- An intermediate gear for three small drives in one toy. It takes motion from a pinion and passes it on, slower, to a wheel.
- Datum: its own axis, a fixed steel axle of 2 mm.
- Driving pinion: 10 teeth, module 0.5, 20 degrees, profile shift +0.4, at a centre distance of 13.75 mm. This stage reduces 4.5:1.
- Driven wheel: 45 teeth of the same module, shift -0.4, also at 13.75 mm. This stage reduces 4.5:1 too.
- Room along the axle: 5.25 mm in the tightest drive.
- Speed: up to 2,800 rpm. A clutch on the driven wheel slips at 65 mN m at most.
- Greased, indoors, and it should run quietly.
- 300,000 a year.

The ratios call for 45 teeth toward the driver and 10 toward the driven wheel. One acetal moulding joins them, so no press fit has to carry torque, and greased acetal runs straight on the steel axle.

A 10-tooth gear would be undercut at its roots. Shifting its profile out by 0.4 of a module avoids nearly all of that. The 45 teeth are shifted in by the same amount, which keeps the centre distance at 13.75 mm.

The clutch sets the load: 65 / 4.5 = 14.4 mN m, or 5.8 N at the small gear's 2.5 mm pitch radius. That gear carries the higher tooth force, so it gets 2.8 mm of width and the large one 2.2 mm. Together they make 5.0 mm and leave 0.25 mm of end play.

The bore is 2.15 mm, with a lead-in at one end. Both gears leave a two-plate mould along the axis.

The part in CadQuery (millimetres):

```python
"""Cluster gear."""

import math
import cadquery as cq

MODULE, SHIFT, BACKLASH = 0.5, 0.4, 0.1
PINION, WHEEL = 10, 45
AXLE, WHEEL_W, PINION_W = 2, 2.2, 2.8
LEAD = 0.3


def polar(r, angle):
    return r * math.cos(math.radians(angle)), r * math.sin(math.radians(angle))


def gear(count, shift, z0, width, tip=1, root=1.25, thin=BACKLASH / 2):
    """A gear with involute teeth, with tooth 0 on the x axis."""
    pitch, pressure = MODULE * count / 2, math.radians(20)
    base, low, high = pitch * math.cos(pressure), pitch + MODULE * (shift - root), pitch + MODULE * (shift + tip)
    middle_r = (low + high) / 2

    def involute(a):
        return math.tan(a) - a

    def half(r):
        """Half the angle that a tooth takes up at radius r."""
        thickness = MODULE * (math.pi / 2 + 2 * shift * math.tan(pressure)) - thin
        return math.degrees(thickness / (2 * pitch) + involute(pressure) - involute(math.acos(min(base / r, 1))))

    outline = cq.Workplane("XY", origin=(0, 0, z0)).moveTo(*polar(low, -half(low)))
    for k in range(count):
        middle = 360 * k / count
        if k:
            outline = outline.lineTo(*polar(low, middle - half(low)))
        outline = (
            outline
            .threePointArc(polar(middle_r, middle - half(middle_r)), polar(high, middle - half(high)))
            .lineTo(*polar(high, middle + half(high)))
            .threePointArc(polar(middle_r, middle + half(middle_r)), polar(low, middle + half(low)))
        )
    return outline.close().extrude(width)


bore = AXLE + 0.15

cluster = (
    gear(WHEEL, -SHIFT, 0, WHEEL_W)
    .union(gear(PINION, SHIFT, WHEEL_W, PINION_W, tip=0.8))
    .faces("<Z")
    .workplane(origin=(0, 0, 0))
    .cskHole(bore, bore + 2 * LEAD, 90)
)

result = cluster
```
